Four of these carry a drone's camera gimbal, about 40 g in all, and keep rotor vibration out of the picture. Each joins two parallel plastic sheets, both 1.2 mm thick with a 7.2 mm round hole on the damper's axis, whose facing sides are 5.3 mm apart; the load presses the upper sheet toward the lower. The rotors shake the lower sheet at 88 Hz in hover, and other parts stop the upper sheet's movement at about 1.4 mm downward and sideways, and at 2.8 mm upward. They work outdoors in dry weather and must go in by hand without glue. The yearly need is 200,000.

To filter 88 Hz, the gimbal should bounce near 30 Hz or below. For 40 g on four mounts that means about 0.3 N/mm each: 1,200 N/m over 0.04 kg gives 28 Hz. A solid rubber plug of this size would be far too stiff, so I use a hollow one whose wall bends.

It is a tube 7.2 mm across that swells to a 10 mm ball at mid-height, with a wall of only 0.5 mm, in soft silicone of about 30 Shore A. The stiffness is an estimate to be tested, and the wall is what I would adjust.

At each end a shoulder 8.4 mm across rests on the inner side of the sheet, and a barb of the same size grips its outer side 1.2 mm further on. The barb tapers to the hole's size, so it can be pulled through by hand.

The tube is open at both ends. The core that forms the inside is therefore held firmly in the mould, and the soft part is stripped off it.

CAD program (CadQuery, mm):

```python
"""Damper. A thin-walled hollow ball, with a shoulder and a barb at each end."""

import cadquery as cq

WALL = 1.2
DAMPER_D, DAMPER_H, DAMPER_NECK, DAMPER_HEAD, DAMPER_WALL, DAMPER_BULGE = 10, 5.3, 7.2, 8.4, 0.5, 3  # the aim in 30 Shore A, to be tested: 0.3 N/mm each, 28 Hz under the gimbal


def turned(profile):
    """A profile of (r, z) revolved about the upright."""
    return cq.Workplane("XZ").polyline(profile).close().revolve(360, (0, 0), (0, 1))


def damper_bulge(wall=0.0):
    """The ball of a damper on its tube; with a wall, the room in them."""
    neck, half, end = DAMPER_NECK / 2 - wall, DAMPER_BULGE / 2 - wall, DAMPER_H / 2 + 2 * WALL
    return (
        cq.Workplane("XZ")
        .moveTo(0, -end)
        .lineTo(neck, -end)
        .lineTo(neck, -half)
        .threePointArc((DAMPER_D / 2 - wall, 0), (neck, half))
        .lineTo(neck, end)
        .lineTo(0, end)
        .close()
        .revolve(360, (0, 0), (0, 1))
    )


neck, head, top = DAMPER_NECK / 2, DAMPER_HEAD / 2, DAMPER_H / 2
rings = [[(neck - 0.1, top - 0.7), (head, top - 0.5), (head, top), (neck - 0.1, top)], [(neck - 0.1, top + WALL), (head, top + WALL), (neck - 0.1, top + 2 * WALL)]]
damper = damper_bulge()
for ring in rings:
    for way in (1, -1):
        damper = damper.union(turned([(r, way * z) for r, z in ring]))
damper = damper.cut(damper_bulge(DAMPER_WALL))

result = damper
```
